This part closes the rear of a servo motor, supports the rear bearing and houses the encoder. Distances run rearward from the joint with the body; angles are seen from the shaft end, top at 90°.

- Body: 85 mm fluted square, 75 mm bore, sealed joint. Four M4 bolts reach 8 mm past the joint at radius 42, at 60° and every 90°; 3 mm dowel at radius 40.8, 282°.
- Bearing 6201 (32 × 10 mm), from 1 mm ahead of the joint to 9 behind. It must slide but not turn. Wave washers behind it need 2.4 mm.
- Encoder: 20 mm pilot, seat at 14, M3 screws at radius 30 (180°) and 31 (0°); 70 mm across its ears. Its wiring reaches back to 44.
- Connector pad on top, centred at 36: 22.5 mm port, four M2.5 screws on a 24.6 mm square. The disc's set screw, at 32, is reached through the port.
- Removable rear cover, sealed.
- Loads: 50 N radial, 160 N axial. IP65, about 90 °C.
- Yearly need: 3,000.

Hub, bulkhead, bosses and encoder room come out of one short A380 die casting. It reaches 67 mm back from the joint, and the outside falls by one degree a side to leave the die.

- The bearing seat is 32.02 mm, so the ring can slide. A 34.4 mm groove holds an O-ring that stops it from turning. The seat's floor lies at 11.4 mm and leaves the washers their 2.4 mm.
- A 4.5 mm bulkhead carries the hub, stiffened by four ribs.
- The encoder room opens to 76 mm at the rear. Scallops follow the screw bosses to keep the wall even, and two beads back the connector's blind holes where the scallops would thin them.
- The M4 threads are 9.2 mm deep for 8 mm of bolt.
- The connector's port and screw holes are square to the sloping top, so its pad sits flat.
- The rear rim has a 1 mm recess for a sponge gasket, and the cover seats on metal. Two pry notches help to lift it; they cut through the rim to the gasket's edge, where about 2 mm of land still seals.

The model, in CadQuery:

```python
"""Rear housing. z = 0 is the joint and z points toward the shaft end, so distances rearward are negative here; y is up.
Only JOINT_Z and FEEDBACK_Z count from the motor's mounting face, 115 mm ahead of the joint."""

import cadquery as cq
from math import cos, hypot, radians, sin, tan


def polar(r, angle):
    return r * cos(radians(angle)), r * sin(radians(angle))


def slope(length, angle):
    return length * tan(radians(angle))


PITCH = {2.5: 0.45, 3: 0.5, 4: 0.7}
DRILL_POINT = 140
LEAD_IN = 0.5
O_DEPTH = 1.15
O_WIDTH = 2.15
O_START = 1.2
FLANGE_T = 11
TIE_M = 4
TIE_AT = [polar(42, 60 + 90 * k) for k in range(4)]
SPIGOT_L, SPIGOT_BORE, SPIGOT_PLAY = 5, 69.6, 0.04
DOWEL_AT = polar(40.8, 282)
DOWEL_HOLE = 3.1
DOWEL_DEPTH = 6
RIB_W, CORE_DRAFT, CAST_R = 4, 3, 1.5
BODY_W, FLAT_W, FLUTE_R, EDGE_R, HOUSING_L = 85, 55.4, 8.5, 0.5, 104
HOUSING_BORE = 75
JOINT_Z = -FLANGE_T - HOUSING_L
REAR_L = 67
REAR_DRAFT = 1
LID_RECESS = 1
LID_LAND = 2.3
PRY_W, PRY_H, PRY_DEPTH, PRY_R = 10, 0.7, 2.5, 1.5
LID_M = 3
LID_AT = [polar(44.3, 58.7 + 90 * k) for k in range(4)]
CAVITY_D, CAVITY_DRAFT = 76, 1.25
BULKHEAD_FRONT, BULKHEAD_BACK = -2, -6.5
SCALLOPS = ((12, 36.6, 28.5, BULKHEAD_BACK), (12, 34, 66, BULKHEAD_BACK), (12, 35, 66, -13))  # diameter, radius, angle, floor
REAR_HUB_D, REAR_HUB_FRONT, REAR_HUB_BACK, REAR_SEAT_FLOOR = 40, 2, -14, -11.4
BOSS_D, RIB_BACK = 7, -11.5
END_SHRINK = slope(REAR_L, REAR_DRAFT)
FEEDBACK_Z = -151
PORT_D = 22.5
FEEDBACK_FOOT = BODY_W / 2 - slope(JOINT_Z - FEEDBACK_Z, REAR_DRAFT)
SHELL_PITCH = 24.6
SHELL_M = 2.5
SHELL_THREAD, SHELL_DRILLED = 4.3, 5  # blind, since the screws stand outside the seals
LAND_D, LAND_Y = 5, 38  # beads inside the rear housing that back these holes
TIE_THREAD, LID_THREAD, ENCODER_THREAD = 9.2, 7, 6.5  # tapped depths
REAR_BEARING = (12, 32, 10, 18.4)
REAR_SEAT_PLAY = 0.02
CREEP_GROOVE_D = 34.4
CREEP_GROOVE_Z = -5
ENCODER_PILOT_D = 20
ENCODER_M = 3
EAR_SCREWS = ((30, 0), (31, 180))
ENCODER_AT = [polar(r, 180 - angle) for r, angle in EAR_SCREWS]  # in the rear housing, which looks the other way


def turned(*points):
    """A solid of revolution about z from its (diameter, z) outline."""
    return cq.Workplane("XZ").polyline([(d / 2, z) for d, z in points]).close().revolve(360, (0, 0, 0), (0, 1, 0))


def ring(outside, bore, z0, z1):
    return turned((bore, z0), (outside, z0), (outside, z1), (bore, z1))


def point_length(d):
    return slope(d / 2, 90 - DRILL_POINT / 2)


def drilled(d, depth):
    """The room of a blind hole, from z = 0 down."""
    return turned((0, 0), (d, 0), (d, -depth), (0, -depth - point_length(d)))


def tap_drill_depth(m, depth):
    return depth + 3 * PITCH[m]


def tapped(m, depth, drilled_to=None):
    """The room of a blind tapped hole, from z = 0 down."""
    core, floor = m - PITCH[m], drilled_to or tap_drill_depth(m, depth)
    return turned((0, 0), (m, 0), (m, -depth), (core, -depth), (core, -floor), (0, -floor - point_length(core)))


def level(z):
    return cq.Workplane("XY", origin=(0, 0, z))


def copies(tool, places):
    """The tool at each of the places on a workplane's stack."""
    return places.eachpoint(lambda loc: tool.val().moved(loc), True)


def fluted_square(z):
    """The body's section at z: a square with a flute in each corner for the mounting bolts."""
    shrink = slope(-z, REAR_DRAFT)
    a, b = BODY_W / 2 - shrink, FLAT_W / 2 - shrink
    corners = [(a, b), (b, b), (b, a), (-b, a), (-b, b), (-a, b),
               (-a, -b), (-b, -b), (-b, -a), (b, -a), (b, -b), (a, -b)]
    wire = cq.Wire.makePolygon([cq.Vector(x, y, z) for x, y in corners], close=True)
    wire = wire.fillet2D(FLUTE_R + shrink, [v for v in wire.Vertices() if max(abs(v.X), abs(v.Y)) < b + 0.01])
    return wire.fillet2D(EDGE_R, [v for v in wire.Vertices() if max(abs(v.X), abs(v.Y)) > a - 0.01])


def top_plane(height, z, fall=0):
    """A plane on top of the body that looks up, and falls toward the rear by an angle."""
    along, up = polar(1, fall)
    return cq.Plane(origin=(0, height, z), xDir=(0, up, along), normal=(0, along, -up))


def edges_at(part, z, within):
    """The edges that lie flat at z inside a diameter."""
    def inside(p):
        return abs(p.z - z) < 1e-4 and hypot(p.x, p.y) < within / 2

    return part.newObject([e for e in part.edges().vals() if all(inside(e.positionAt(t)) for t in (0, 0.5, 1))])


SHELL_AT = [(x * SHELL_PITCH / 2, y * SHELL_PITCH / 2) for x, y in ((1, 1), (-1, 1), (-1, -1), (1, -1))]


def core(d, floor):
    return turned((0, -REAR_L), (d, -REAR_L), (d - 2 * slope(REAR_L + floor, CAVITY_DRAFT), floor), (0, floor))


def rear_casting():
    """The rear housing before its bores and holes are cut; z = 0 is the joint with the stator housing."""
    casting = cq.Workplane(obj=cq.Solid.makeLoft([fluted_square(0), fluted_square(-REAR_L)], True))
    # Spigot, and the front of bulkhead and bearing hub
    casting = casting.union(level(0).circle((HOUSING_BORE - SPIGOT_PLAY) / 2).extrude(SPIGOT_L))
    casting = casting.cut(turned((0, BULKHEAD_FRONT), (SPIGOT_BORE, BULKHEAD_FRONT),
                                 (SPIGOT_BORE + 2 * slope(SPIGOT_L - BULKHEAD_FRONT, CORE_DRAFT + 1), SPIGOT_L), (0, SPIGOT_L)))
    casting = casting.union(level(BULKHEAD_FRONT).circle(REAR_HUB_D / 2)
                            .extrude(REAR_HUB_FRONT - BULKHEAD_FRONT, taper=CORE_DRAFT + 1))
    casting = edges_at(casting, BULKHEAD_FRONT, HOUSING_BORE).fillet(1)
    # Encoder room, scalloped round the screws for an even wall
    casting = casting.cut(core(CAVITY_D, BULKHEAD_BACK))
    casting = casting.union(level(BULKHEAD_BACK).circle(REAR_HUB_D / 2)
                            .extrude(REAR_HUB_BACK - BULKHEAD_BACK, taper=CORE_DRAFT))
    casting = edges_at(casting, BULKHEAD_BACK, CAVITY_D).fillet(CAST_R)
    for d, r, angle, floor in SCALLOPS:
        scallop = core(d, floor).edges(">Z").fillet(CAST_R)
        casting = casting.cut(copies(scallop, level(0).polarArray(r, angle, 360, 4)))
    root = BULKHEAD_BACK + 1
    land = turned((0, -REAR_L), (LAND_D, -REAR_L), (LAND_D + 2 * slope(REAR_L + root, CAVITY_DRAFT), root), (0, root))
    casting = casting.union(copies(land, level(0).pushPoints([(side * SHELL_PITCH / 2, LAND_Y) for side in (1, -1)])))
    # Bosses for the encoder's ears, and four ribs from the hub to the wall
    casting = casting.union(level(root).pushPoints(ENCODER_AT).circle(BOSS_D / 2 + 0.5)
                            .extrude(REAR_HUB_BACK - root, taper=CORE_DRAFT))
    return casting.union(level(root).polarArray((REAR_HUB_D + CAVITY_D) / 4 - 1, 0, 360, 4)
                         .rect((CAVITY_D - REAR_HUB_D) / 2 + 2, RIB_W)
                         .extrude(RIB_BACK - root, taper=CORE_DRAFT))


def rear_bore():
    """(diameter, z) through the rear hub from the front: bearing seat, pilot bore of the encoder."""
    seat = REAR_BEARING[1] + REAR_SEAT_PLAY
    return [(seat + 2 * LEAD_IN, REAR_HUB_FRONT), (seat, REAR_HUB_FRONT - LEAD_IN), (seat, REAR_SEAT_FLOOR),
            (ENCODER_PILOT_D, REAR_SEAT_FLOOR), (ENCODER_PILOT_D, REAR_HUB_BACK)]


def gasket_seat():
    """The room of the lid gasket's seat, round the cavity and its scallops."""
    seat = level(-REAR_L).circle(CAVITY_D / 2 + LID_LAND).extrude(LID_RECESS)
    for d, r, angle, _ in SCALLOPS[::2]:
        seat = seat.union(level(-REAR_L).polarArray(r, angle, 360, 4).circle(d / 2 + LID_LAND).extrude(LID_RECESS))
    return seat


rear = rear_casting().cut(turned((0, REAR_HUB_FRONT), *rear_bore(), (0, REAR_HUB_BACK)))

# O-ring groove and lead-in of the spigot
spigot = HOUSING_BORE - SPIGOT_PLAY
rear = rear.cut(ring(HOUSING_BORE, HOUSING_BORE - 2 * O_DEPTH, O_START, O_START + O_WIDTH))
rear = rear.cut(turned((spigot - 2 * LEAD_IN, SPIGOT_L), (spigot, SPIGOT_L), (spigot, SPIGOT_L - LEAD_IN)))
rear = rear.cut(ring(CREEP_GROOVE_D, 0, CREEP_GROOVE_Z, CREEP_GROOVE_Z + O_WIDTH))

rear = rear.cut(copies(tapped(TIE_M, TIE_THREAD), level(0).pushPoints(TIE_AT)))
rear = rear.cut(copies(drilled(DOWEL_HOLE, DOWEL_DEPTH), level(0).pushPoints([DOWEL_AT])))
for m, thread, places, z in ((ENCODER_M, ENCODER_THREAD, ENCODER_AT, REAR_HUB_BACK), (LID_M, LID_THREAD, LID_AT, -REAR_L)):
    hole = tapped(m, thread).rotate((0, 0, 0), (1, 0, 0), 180)
    rear = rear.cut(copies(hole, level(z).pushPoints(places)))

feedback = top_plane(FEEDBACK_FOOT, FEEDBACK_Z - JOINT_Z, REAR_DRAFT)
rear = rear.cut(cq.Workplane(feedback).circle(PORT_D / 2).extrude(-BODY_W / 4))
rear = rear.cut(copies(tapped(SHELL_M, SHELL_THREAD, SHELL_DRILLED), cq.Workplane(feedback).pushPoints(SHELL_AT)))
rear = rear.cut(gasket_seat())

# A pry notch for the lid in each side
rear = rear.cut(
    level(-REAR_L)
    .rarray(BODY_W - 2 * (END_SHRINK + PRY_DEPTH) + PRY_W, 1, 2, 1)
    .rect(PRY_W, PRY_W)
    .extrude(PRY_H)
    .edges("|Z")
    .fillet(PRY_R)
)

result = rear
```
